This guard covers one duct of a toy quadcopter. It keeps walls, furniture and a flat hand off a propeller while letting air in, and the owner lifts it off by hand to clear out hair. Heights are from the floor, radii from the rotor axis; 0° is forward, 90° outward to the left.

The deck round the duct is the seat. At radius 31.5 mm it lies at about 37 mm at 225°, beside the body, and at 31 to 32 round the outside. Its hole is 61.8 across, with notches 4.3 wide out to radius 31.55 at 41, 139, 225 and 319°. Under each notch's outer edge is a ledge, 3.2 below the seat and 1 deep. The duct's wall, radius 29 to 29.7, ends just under the seat and has 1.3 wide slots at 48, 72, 108, 180, 230, 270 and 348°, which are 0.4 to 1.1 deep, the shallowest at 348°.

The propeller sweeps radius 27.5 up to height 31.8; its hub reaches 34.5. We need 200,000 a year.

Hand removal means snap hooks, and there is little depth for them. A hook 0.95 mm thick bends 0.64 mm over 3.4 mm, about 8% strain. That rules out ABS and points to polypropylene, injection moulded. Repeated snapping still needs a test. The barbs' holding faces slope 15 degrees, so a firm pull should free them; how firm is to be tested. Behind each hook there is 0.85 mm to the duct's wall, enough for its swing.

The rim runs from 58.6 to 63 mm across, so it lies over the deck's edge and the outer part of the duct's wall, and leaves the bore clear. Seven pegs, 1.1 mm thick, drop into the wall's slots and set position and angle. They are 1.2 mm long, but the guard's underside stands 0.2 to 1 mm above the wall there, so they enter by only 0.2 mm at 348° and by 0.4 to 1 mm elsewhere. With its rounded end the peg at 348° hardly guides; the other six do the work.

Ribs 1.2 mm wide and deep form a six-pointed star, six spokes and six crossing V shapes that land on the rim, one leg close to each hook, where it resists the rim's twisting. The dome peaks at 41.4 mm and clears the blade tips by about 2 mm. The largest opening passes a 15 mm ball: it stops a flat hand, not a finger.

The model, in FreeCAD:

```python
"""Grille A."""

import math
import FreeCAD as App
import Part
from FreeCAD import Vector

ROTOR = 36  # each rotor axis from both centre planes
SHUT_DRAFT = 3.2  # faces beside which the halves of a mould shut on each other
CREASE, SEAM = 28.8, 28.3  # where the deck meets the band; the top shell ends in a land just under it
RING = 34.2  # outer radius of a duct ring at the seam
WAIST = 53.8  # the hollow between two rings, from the centre
WAIST_R = (ROTOR**2 + (WAIST - ROTOR) ** 2 - RING**2) / (2 * (RING + ROTOR - WAIST))
BORE = 29  # duct radius at the seam
STEP = (34, 35.4)  # bearings from the nose between which the side bumper steps out
BUMPER = [(35, 3.2, 1.1), (41, 2.1, 1.05), (49, 1, 1), (57, 0.2, 0.9), (65, -0.3, 0.7), (74, -0.2, 0.3), (80, 0, 0)]  # bearing, out, up
HUMP, HUMP_FLAT, HUMP_FULL = 8.3, 12, 2.6  # the deck's crown over the crease, the radius of its flat, how full its curve is
SHOULDER = [(12, 0), (36, 3), (50, 3.4), (58, 3), (66, 2.5), (76, 2), (86, 1.8)]  # distance from the centre, ring's top over the crease
GRILLE_R, GRILLE_IN = 31.5, 29.3
CROWN, CROWN_TILT, CROWN_SAG = 41.2, 0.075, 0.0066  # height at the axis, rise toward the body, fall with the radius squared
RIB_W, RIB_T, RIM_T, RIB_BLEND = 1.2, 1.2, 0.75, 0.45
STAR_POINTS, STAR_TIP, STAR_VALLEY = 6, 10.3, 6.7
PETAL_X, PETAL_ANGLE, PETAL_R, PETAL_LEG = 12.6, 62.5, 5, 22.6
PEG_ANGLES, PEG_R, PEG_D, PEG_H = (48, 72, 108, 180, 230, 270, 348), 29.4, 1.1, 1.2
HOOK_ANGLES, HOOK_W, HOOK_T, HOOK_L, BARB, BARB_RAMP = (41, 139, 225, 319), 4, 0.9, 3.4, 0.75, 15  # where ribs land and keep the rim from twisting
GRILLE_TURNS = [0, 8, 13, 16, 17.5, 19, 20.5, 22, 23.5, 26, 31, *range(40, 360, 10)]
GRILLE_RADII = (32.4, 31.5, 30.6, 29.4, 28, 26, 23.5, 21, 18.5, 16, 13.5, 11, 8.5, 6.5, 5, 4.2)
SHUT_TAN = math.tan(math.radians(SHUT_DRAFT))
O, Z = Vector(0, 0, 0), Vector(0, 0, 1)


def ease(t):
    t = min(max(t, 0), 1)
    return t * t * (3 - 2 * t)


def curve(rows, x, column=1):
    """A smooth run through the rows that never overshoots them."""
    xs, ys = [r[0] for r in rows], [r[column] for r in rows]
    x = min(max(x, xs[0]), xs[-1])
    k = min(sum(v <= x for v in xs), len(xs) - 1) - 1
    rate = lambda i: (ys[i + 1] - ys[i]) / (xs[i + 1] - xs[i]) if 0 <= i < len(xs) - 1 else 0
    slope = lambda i: 2 * rate(i - 1) * rate(i) / (rate(i - 1) + rate(i)) if rate(i - 1) * rate(i) > 0 else 0
    h = xs[k + 1] - xs[k]
    t = (x - xs[k]) / h
    return ys[k] + (ys[k + 1] - ys[k]) * ease(t) + h * t * (1 - t) * ((1 - t) * slope(k) - t * slope(k + 1))


def polar(r, angle, z=0):
    a = math.radians(angle)
    return Vector(r * math.cos(a), r * math.sin(a), z)


def at_rotor(corner, p):
    """A point about the front left rotor, carried to any corner."""
    return Vector(corner[0] * (ROTOR + p.x), corner[1] * (ROTOR + p.y), p.z)


def rib(x0, x1, y0, y1, root, tip, draft):
    """A rib along z with these sizes at its tip, drafted toward its root."""
    grow = abs(tip - root) * draft
    wires = []
    for z, more in ((tip, 0), (root, grow)):
        a, b, c, d = x0 - more, x1 + more, y0 - more, y1 + more
        wires.append(Part.makePolygon([Vector(a, c, z), Vector(b, c, z), Vector(b, d, z), Vector(a, d, z), Vector(a, c, z)]))
    return Part.makeLoft(wires, True, True)


def upright(points, width, side=0):
    """An outline of (radius, height), drawn out sideways from side to side + width."""
    outline = [Vector(r, side, z) for r, z in points]
    return Part.Face(Part.makePolygon(outline + outline[:1])).extrude(Vector(0, width, 0))


def bumper(bearing, column):
    return curve(BUMPER, bearing, column) * ease((bearing - STEP[0]) / (STEP[1] - STEP[0]))


def locate(x, y):
    """Distance and bearing from the centre, distance from the nearest rotor, and depth inside the outline."""
    x, y = abs(x), abs(y)
    bearing, r = math.degrees(math.atan2(y, x)), math.hypot(x - ROTOR, y - ROTOR)
    along, across = WAIST + WAIST_R - max(x, y), min(x, y)
    in_waist = across * (WAIST + WAIST_R - ROTOR) < along * ROTOR
    depth = math.hypot(along, across) - WAIST_R if in_waist else RING + bumper(bearing, 1) - r
    return math.hypot(x, y), bearing, r, max(depth, 0)


def deck(x, y):
    """Height of the top skin: the hump flows into the rings' shoulders."""
    far, bearing, r, depth = locate(x, y)
    hump = HUMP * max(1 - (max(far - HUMP_FLAT, 0) / (WAIST - HUMP_FLAT)) ** HUMP_FULL, 0)
    gap = max(r - GRILLE_R, 0)
    shoulder = (curve(SHOULDER, far) + bumper(bearing, 2) * ease(far / WAIST * 2 - 1)) * (1 - (gap / (gap + depth)) ** 2)
    return CREASE + (hump**4 + shoulder**4) ** 0.25


def hook_catch(angle):
    """Height of a barb's holding face at the edge of its ledge."""
    p = at_rotor((1, 1), polar(GRILLE_R, angle))
    return round(deck(p.x, p.y) - HOOK_L, 1)


def grille_top(r, angle):
    cap = lambda r: CROWN - CROWN_TILT * r * math.cos(math.radians(angle - 45)) - CROWN_SAG * r * r
    edge = at_rotor((1, 1), polar(GRILLE_R, angle))
    return cap(r) + (deck(edge.x, edge.y) + RIM_T - cap(GRILLE_R)) * (r / GRILLE_R) ** 5


def grille_under(r, angle):
    """One rib's depth under the top, but for the rim, which lies on the deck."""
    seat = max(deck(p.x, p.y) for p in (at_rotor((1, 1), polar(min(r, GRILLE_R), angle + a)) for a in (-0.7, 0.7))) + 0.02
    return min(seat, grille_top(r, angle) - 0.3) if r > GRILLE_R else max(grille_top(r, angle) - RIB_T, seat * (r > BORE))


def under_dome(height):
    """All that lies under one of the grille's two faces."""
    rings = []
    for r in GRILLE_RADII:
        ring = Part.BSplineCurve()
        ring.interpolate(Points=[polar(r, a, height(r, a)) for a in GRILLE_TURNS], PeriodicFlag=True, Parameters=[*GRILLE_TURNS, 360])
        rings.append(Part.Wire([ring.toShape()]))
    return Part.makeLoft(rings, False, False, False, 8).Faces[0].extrude(Vector(0, 0, -18))


def lattice():
    """Rim, star, six spokes and six crossing petals."""
    height = CROWN + 2 - SEAM
    up = Vector(0, 0, height)
    rim = Part.makeCylinder(GRILLE_R, height).cut(Part.makeCylinder(GRILLE_IN, height))

    points = [polar(STAR_TIP if k % 2 else STAR_VALLEY, 180 / STAR_POINTS * k) for k in range(2 * STAR_POINTS)]
    star = Part.Face(Part.makePolygon(points + points[:1])).extrude(up)

    # the star's sides all lie equally far from the centre
    reach = points[0].cross(points[1]).Length / (points[1] - points[0]).Length
    inner = [p * (1 - RIB_W / reach) for p in points]
    eye = Part.Face(Part.makePolygon(inner + inner[:1])).extrude(up)
    valleys = [e for e in eye.Edges if e.BoundBox.ZLength > 1 and math.hypot(e.CenterOfMass.x, e.CenterOfMass.y) < STAR_VALLEY]
    eye = eye.makeFillet(RIB_W, valleys)

    bend = Vector(PETAL_X + PETAL_R / math.sin(math.radians(PETAL_ANGLE)), 0, 0)
    leg = PETAL_LEG - PETAL_R / math.tan(math.radians(PETAL_ANGLE))
    lines, ends = [], []
    for r, way in ((PETAL_R - RIB_W / 2, 1), (PETAL_R + RIB_W / 2, -1)):
        a, b = bend + polar(r, way * (90 + PETAL_ANGLE)), bend + polar(r, -way * (90 + PETAL_ANGLE))
        start, end = a + polar(leg, way * PETAL_ANGLE), b + polar(leg, -way * PETAL_ANGLE)
        lines += [Part.LineSegment(start, a), Part.Arc(a, bend + polar(r, 180), b), Part.LineSegment(b, end)]
        ends += [start, end]
    lines = lines[:3] + [Part.LineSegment(ends[1], ends[2])] + lines[3:] + [Part.LineSegment(ends[3], ends[0])]
    petal = Part.Face(Part.Wire([c.toShape() for c in lines])).extrude(up)
    spoke = Part.makeBox(PETAL_X - STAR_VALLEY + 1, RIB_W, height, Vector(STAR_VALLEY - 0.5, -RIB_W / 2, 0))

    ribs = [s.rotated(O, Z, 360 / STAR_POINTS * k) for k in range(STAR_POINTS) for s in (petal, spoke)]
    plan = rim.fuse([star] + ribs).cut(eye).removeSplitter().Solids[0]
    plan = plan.makeFillet(RIB_BLEND, sharp_corners(plan))
    pad = Part.makeCylinder(PEG_D / 2 + 0.05, height, Vector(PEG_R, 0, 0))
    return plan.fuse([pad.rotated(O, Z, a) for a in PEG_ANGLES]).removeSplitter()


def sharp_corners(solid):
    """The upright edges at which two walls meet at an angle."""
    normals = lambda e: [f.normalAt(*f.Surface.parameter(e.CenterOfMass)) for f in solid.ancestorsOfType(e, Part.Face)]
    return [e for e in solid.Edges if e.BoundBox.ZLength > 1 and len(n := normals(e)) == 2 and n[0].cross(n[1]).Length > 0.1]


def grille_crown():
    return lattice().translated(Vector(0, 0, SEAM)).common(under_dome(grille_top))


def hook_ramp(angle):
    """Root and tip of a barb's holding face. It slopes, so it lets go at a firm pull."""
    height = lambda r: hook_catch(angle) - 0.01 - (r - GRILLE_R - 0.05) * math.tan(math.radians(BARB_RAMP))
    return [(r, height(r)) for r in (GRILLE_R - 0.06, GRILLE_R - 0.06 + BARB)]


def hook_flanks(angle):
    """The wedge that a hook lies in: it narrows from the rim to the tip."""
    length = HOOK_L + 2
    half, tip = HOOK_W / 2 - length * SHUT_TAN, hook_catch(angle) + HOOK_L - length
    return rib(BORE, GRILLE_R + 2.5, -half, half, CROWN + 4, tip, SHUT_TAN)


def grille_fittings():
    """Pegs that centre and clock the grille in its duct, and hooks that snap under the shell's ledges."""
    peg = Part.makeCylinder(PEG_D / 2, PEG_H + 0.5, Vector(0, 0, -PEG_H))
    peg = peg.makeFillet(0.45, [e for e in peg.Edges if e.CenterOfMass.z < -PEG_H + 0.01])
    pegs = [peg.translated(Vector(PEG_R, 0, grille_under(PEG_R, a))).rotated(O, Z, a) for a in PEG_ANGLES]
    hooks = []
    for a in HOOK_ANGLES:
        (out, catch), (barb, tip) = hook_ramp(a)
        back, root = out - HOOK_T, grille_under(GRILLE_R - HOOK_T / 2, a) + 0.4
        section = [(back - 0.08, root), (back, tip), (back + 0.35, tip - 1.3), (out - 0.05, tip - 1.3), (barb, tip - 0.2), (barb, tip), (out, catch), (out, root)]
        hook = upright(section, 2 * HOOK_W, -HOOK_W).common(hook_flanks(a))  # its back is relieved, so that it swings clear of the duct
        hooks.append(hook.rotated(O, Z, a))
    return pegs + hooks


def make_grille_a():
    grille = grille_crown().cut(under_dome(grille_under))
    return grille.fuse(grille_fittings()).removeSplitter()


result = make_grille_a()
Part.show(result)
```
